This rotor carries the vanes of a vacuum pump's first stage at 1,400 rpm and drives a second rotor; 3,000 a year. Positions run along the shaft from the chamber's front wall. The chamber is 50 mm long, with a 74 mm bore centred 5 mm below the rotor's axis; the rotor must almost touch its top. A 14 mm hub with a 5 x 5 x 16 mm key sits from -57.9 to -34.9, a 16 mm seal's lip at -20.5, 16 mm bushes from -16.3 to -0.3 and from 50.3 to 60.3, and the second rotor's 6 mm wide fork slot from 61 to 65.8. Two opposite vanes, 5.95 mm thick, slide with their backs 9.5 to 19.5 mm from the axis, joined by 4 mm springs at 10 and 40. Torque is 2.5 Nm, side pressure 1 bar, oil 80 °C.

The bore's top lies 37 - 5 = 32 mm from the axis, so the drum's radius is 31.97 mm, for a 0.03 mm gap. The drum is 0.03 mm short of the chamber at each end.

I turn drum and journals in one piece from 42CrMo4, then grind them. One bar on the drum is 320 N, about 160 N a journal, which the 15.97 mm journals carry easily. At the keyway an 11 mm core is left, and 2.5 Nm shears it at under 10 MPa.

Two 6 mm slots stop 9 mm from the axis, 0.5 mm short of the vanes' innermost position. That leaves an 18 mm web, and the slots miss the journals. Two 4.5 mm holes through the web let the springs push both vanes at once.

The far end is a tongue 5.9 mm wide. It ends at 65.5, 0.3 mm short of the fork's floor, so the rotors do not press on each other endwise.

The model, in CadQuery:

```python
"""First rotor."""

import cadquery as cq

HUB_L = 23
SPIDER_T = 9.5
SPIDER_X = -52
END_FLOAT = 0.6  # at each face of the spider, so that the motor cannot push on the rotor
DRIVE_D = 14
KEY_W = 5
KEY_L = 16
KEY_DEEP = 3
ROTOR_D = 64
SHAFT_D = 16
PLAY = 0.03
FRONT_T = 16
FIRST_L = 50
CENTRE_T = 26
CENTRE_BUSH_L = 10
SLOT_W = 6
SLOT_FLOOR = 9
SPRING_HOLE = 4.5
SPRING_SPAN = 30
JOINT_R = 7.5
TONGUE_W = 5.9
TONGUE_L = 5
DRIVE_Z = SPIDER_X + SPIDER_T + END_FLOAT - FRONT_T  # drive end of the first rotor
KEY_Z = DRIVE_Z + HUB_L / 2
JOURNAL_R, ROTOR_R = (SHAFT_D - PLAY) / 2, ROTOR_D / 2 - PLAY
TONGUE_END = FIRST_L + (CENTRE_T + TONGUE_L) / 2

FIRST_ROTOR = [
    (DRIVE_D / 2 - 0.5, DRIVE_Z),
    (DRIVE_D / 2, DRIVE_Z + 0.5),
    (DRIVE_D / 2, DRIVE_Z + HUB_L),
    (JOURNAL_R - 0.5, DRIVE_Z + HUB_L),
    (JOURNAL_R, DRIVE_Z + HUB_L + 1.5),
    (JOURNAL_R, PLAY),
    (ROTOR_R, PLAY),
    (ROTOR_R, FIRST_L - PLAY),
    (JOURNAL_R, FIRST_L - PLAY),
    (JOURNAL_R, FIRST_L + CENTRE_BUSH_L - 0.2),
    (JOINT_R, FIRST_L + CENTRE_BUSH_L + 0.3),
    (JOINT_R, TONGUE_END - 0.5),
    (JOINT_R - 0.5, TONGUE_END),
]

rotor = (
    cq.Workplane("XZ")
    .polyline([(0, DRIVE_Z), *FIRST_ROTOR, (0, TONGUE_END)])
    .close()
    .revolve(360, (0, 0, 0), (0, 1, 0))
)

slots = (
    cq.Workplane("XY")
    .rarray(2 * SLOT_FLOOR + ROTOR_D, 1, 2, 1)
    .rect(ROTOR_D, SLOT_W)
    .extrude(FIRST_L)
)

spring_holes = (
    cq.Workplane("YZ")
    .pushPoints([(0, (FIRST_L + side * SPRING_SPAN) / 2) for side in (-1, 1)])
    .circle(SPRING_HOLE / 2)
    .extrude(SLOT_FLOOR, both=True)
)

keyway = (
    cq.Workplane("YZ", origin=(DRIVE_D / 2, 0, KEY_Z))
    .slot2D(KEY_L, KEY_W, 90)
    .extrude(-KEY_DEEP)
)

tongue_sides = (
    cq.Workplane("XY", origin=(0, 0, TONGUE_END))
    .rarray(1, SHAFT_D + TONGUE_W, 1, 2)
    .rect(SHAFT_D, SHAFT_D)
    .extrude(-TONGUE_L)
)

result = rotor.cut(slots).cut(spring_holes).cut(keyway).cut(tongue_sides)
```
